Holds a survey camera on the bow bar of an underwater vehicle, with a sonar riding above it. Datum: the camera's axis, which points ahead.

- The camera's housing is anodised aluminium, 74 mm across. Its upper half is held by a strap with M6 clearance holes 53 mm to each side; the strap ends 0.5 mm above the axis.
- The bar is an anodised tube, 22 mm across, running crosswise 52 mm below the axis. It has 6.3 mm holes, fore and aft, 53 mm to each side.
- Camera, strap and sonar weigh about 1.5 kg in air and must not nod or slide along the bar.
- Other instruments begin 17 mm behind the bar's centre and hang to 40 mm below the axis.
- Neither coating may be scratched through. Salt water, 300 m.
- 40 a year.

I mill this saddle from acetal: it spares both anodised surfaces, keeps the two metals apart and does not corrode. At 15 N of weight its strength is hardly used.

The block is 124 mm wide, 67.5 mm high and 30 mm thick, so it ends 15 mm behind the bar's centre, clear of the instruments. A half-round seat takes the housing and stops 0.5 mm short of the axis. With the strap's own 0.5 mm that leaves a 1 mm gap, so the screws clamp the camera and not the two blocks.

The bar passes through a reamed 22.23 mm bore, with 3.9 mm of wall to the seat and to the front and back faces. A closed bore means that the mount must slide on before the bar's ends are fitted. Two M6 screws through mount and bar stop it from nodding or sliding.

The strap's M6 threads are 19 mm deep, because acetal threads are weak.

CAD program (CadQuery, mm):

```python
"""Survey mount. The origin lies on the camera's axis, straight above the bar's centre; z points ahead and y up."""

import cadquery as cq

SIDES = (1, -1)
UNF = 11.11  # 7/16-20 UNF stem of miniature subsea bulkhead connectors
PITCH = {3: 0.5, 4: 0.7, 5: 0.8, 6: 1, 7: 0.75, 8: 1.25, UNF: 1.27}
CLEAR = {3: 3.4, 4: 4.5, 5: 5.5, 6: 6.6, 8: 9}
CLAMP_GAP = 0.5  # each half of a clamp stops so far short of the middle of its seat


def tapped(size, thread):
    """A tapped hole, drilled three pitches deeper than its thread."""
    drill = round(size - PITCH[size] + 0.01, 1)
    depth = thread + 3 * PITCH[size]
    return (
        cq.Workplane("XY")
        .polyline([
            (0, 0),
            (size / 2, 0),
            (size / 2, -thread),
            (drill / 2, -thread),
            (drill / 2, -depth),
            (0, -depth - 0.3 * drill),
        ])
        .close()
        .revolve(360, (0, 0), (0, 1))
    )


BARS = [(-318, 276), (-305, 24), (319, 156)]  # upper bow, lower bow, and the stern bar
BAR_SEAT = 22.23
SURVEY_Z = 328
SURVEY_D = 74
MOUNT_T = 30
MOUNT_HALF = 62
MOUNT_SCREW = 53
MOUNT_BAR = BARS[0][1] - SURVEY_Z

# Saddle, less the round seat about its origin
piece = (
    cq.Workplane("XY")
    .polyline([
        (MOUNT_HALF, MOUNT_BAR - 16),
        (MOUNT_HALF, -CLAMP_GAP),
        (-MOUNT_HALF, -CLAMP_GAP),
        (-MOUNT_HALF, MOUNT_BAR - 16),
    ])
    .close()
    .extrude(MOUNT_T / 2, both=True)
    .edges("|Z and <Y")
    .fillet(3)
)
piece = piece.cut(cq.Workplane("XY").circle(SURVEY_D / 2).extrude(MOUNT_T, both=True))

# Bar seat
piece = piece.cut(
    cq.Workplane("YZ", origin=(0, MOUNT_BAR, 0))
    .circle(BAR_SEAT / 2)
    .extrude(MOUNT_HALF + 3, both=True)
)

# Clearance holes for the bar clamp's screws
piece = piece.cut(
    cq.Workplane("XY")
    .pushPoints([(k * MOUNT_SCREW, MOUNT_BAR) for k in SIDES])
    .circle(CLEAR[6] / 2)
    .extrude(MOUNT_T, both=True)
)

# Tapped holes for the camera clamp's screws
for k in SIDES:
    piece = piece.cut(tapped(6, 19).translate((k * MOUNT_SCREW, -CLAMP_GAP, 0)))

result = piece
```
